Two flat belts carry food bowls along a conveyor, and this drum turns them round at the idle end. The belts are 20 mm wide and 2 mm thick, with their middles 42 mm each side of the lane's centre. They slide on a 2 mm bed whose top lies 25 mm above the drum's axis; the bed has a 30 mm wide slot over each belt's place. The drum runs in two 6001 bearings (12 x 28 x 8 mm) whose inner faces are 61 mm each side of the centre. Both belts together pull with up to 410 N, at 100 rpm. The conveyor is washed every night. 150 drums are needed a year.

The belts must leave the drum level with the bed, so the seats are 50 mm in diameter. At 150 a year I turn the drum in one piece from 304 bar, which withstands washing and has no joints to trap dirt.

Each seat is 21 mm wide, between flanges 1 mm high that keep the belt in its lane. The flanges rise just above the bed, so they have to stay inside its slots; they have 1.5 mm to spare at each side. Between the seats the drum drops to 44 mm, which clears the bed's underside by 1 mm.

The ends step to 16 mm and then to 12.01 mm journals, a light press in the bearings. Each bearing takes 205 N, 4 mm from its shoulder: 820 N mm on a 12 mm journal is 5 MPa. Strength doesn't size this part; belt height and bearings do. The solid drum weighs about 1.6 kg.

CAD program (FreeCAD, mm):

```python
"""Idler drum. Two belt seats between low flanges; z = 0 is the middle of the lane, +z the rear."""

import FreeCAD as App
import Part
from FreeCAD import Vector

DRUM_D = 50
BELT_WIDE = 20
BELT_GAUGE = 84
DRUM_HALF = 61                  # from the lane to a bearing's shoulder
BEARING = (12, 28, 8)
JOURNAL_FIT = 12.01


def turned(profile):
    """Revolves (diameter, z) corners about z."""
    points = [Vector(d / 2, 0, z) for d, z in profile]
    face = Part.Face(Part.makePolygon(points + points[:1]))
    return face.revolve(Vector(0, 0, 0), Vector(0, 0, 1), 360)


bore, wide = JOURNAL_FIT, BEARING[2]
inner, outer = (BELT_GAUGE - BELT_WIDE) / 2 - 0.5, (BELT_GAUGE + BELT_WIDE) / 2 + 0.5
half = [(DRUM_D - 6, inner - 3), (DRUM_D + 2, inner - 3), (DRUM_D + 2, inner), (DRUM_D, inner), (DRUM_D, outer), (DRUM_D + 2, outer), (DRUM_D + 2, outer + 3)]
journal = [(16, outer + 3), (16, DRUM_HALF), (bore, DRUM_HALF), (bore, DRUM_HALF + wide), (bore - 1, DRUM_HALF + wide + 0.5), (0, DRUM_HALF + wide + 0.5)]

result = turned([(d, -z) for d, z in (half + journal)[::-1]] + half + journal)
Part.show(result)
```
